- Fixed contact of a screw terminal: a steel clamp presses the wire against it, and it passes 40 A on to a conductor welded on inside the breaker.
- Datums: the screw's axis, and the face that the wire touches.
- Wires of 1 to 25 mm² lie along it from the mouth. The clamp reaches 4 mm either side of the axis. It is 9 mm wide inside, and its roof lies 1.8 mm in front of the wire face.
- The screw thrusts on the front with 2,000 N.
- At the mouth end a slot in the housing, 8.4 x 1.7 mm, holds it and ends 5.8 mm from the axis.
- The weld face looks inward, 6.9 mm inward of the axis. In one place it takes a 2.8 mm round wire running across it, 7.4 mm in front of the wire face; in the other a 6.5 mm² braid, 5 mm in front.
- Two per breaker, 600,000 a year.

A flat clamping face and a weld face at right angles to it make an L, stamped and bent from one copper strip, so there is no joint between clamp and weld.

- **Section:** 8.2 x 1.5 mm. It fits the clamp with 0.4 mm a side and leaves 0.3 mm under the clamp's roof. The grooves reduce it to 11.3 mm², and 40/11.3 = 3.5 A/mm² keeps it cool.
- **Grip:** three grooves run across the wire at 3 mm pitch, 0.6 mm wide and 0.2 mm deep, so that a clamped wire does not slide out.
- **Bend:** 1.8 mm inside radius. It starts 3.6 mm from the screw's axis, so all three grooves lie on the flat.
- **Tab:** it rises 10.5 mm in front of the wire face. The round wire's front side is at 8.8 mm, so the whole weld lies on the tab.
- **Surface:** tinned where the wire is clamped, and bare where it is welded.

CAD program (OpenSCAD, mm):

```openscad
// Terminal plate. X points inward and Y to the front; the screw's axis lies at X = -33.1, the wire face at Y = 21.

$fn = 96;

SCREW_H = 33.1;
PLATE_D = 21;
PLATE_T = 1.5;
PLATE_W = 8.2;
PLATE_R = 1.8;
PLATE_END = 38.8;
TAB_H = 26.2;
TAB_END = 31.5;
SERRATION = [0.6, 4.8, 0.2];
SERRATIONS = [for (k = [-1, 0, 1]) SCREW_H + 3 * k];

function arc(centre, radius, from, to, steps = $fn / 4) =
    [for (i = [0 : steps])
        let (a = from + (to - from) * i / steps)
        centre + radius * [cos(a), sin(a)]];

module strip_profile() {
    outer_r = PLATE_R + PLATE_T;
    bend = [-TAB_H - outer_r, PLATE_D + outer_r];

    polygon(concat(
        [[-PLATE_END, PLATE_D]],
        arc(bend, outer_r, -90, 0),
        [[-TAB_H, TAB_END], [-TAB_H - PLATE_T, TAB_END]],
        arc(bend, PLATE_R, 0, -90),
        [[-PLATE_END, PLATE_D + PLATE_T]]
    ));
}

difference() {
    linear_extrude(height = PLATE_W, center = true)
        strip_profile();

    for (h = SERRATIONS)
        translate([-h, PLATE_D, 0])
            cube([SERRATION[0], 2 * SERRATION[2], SERRATION[1]], center = true);
}
```
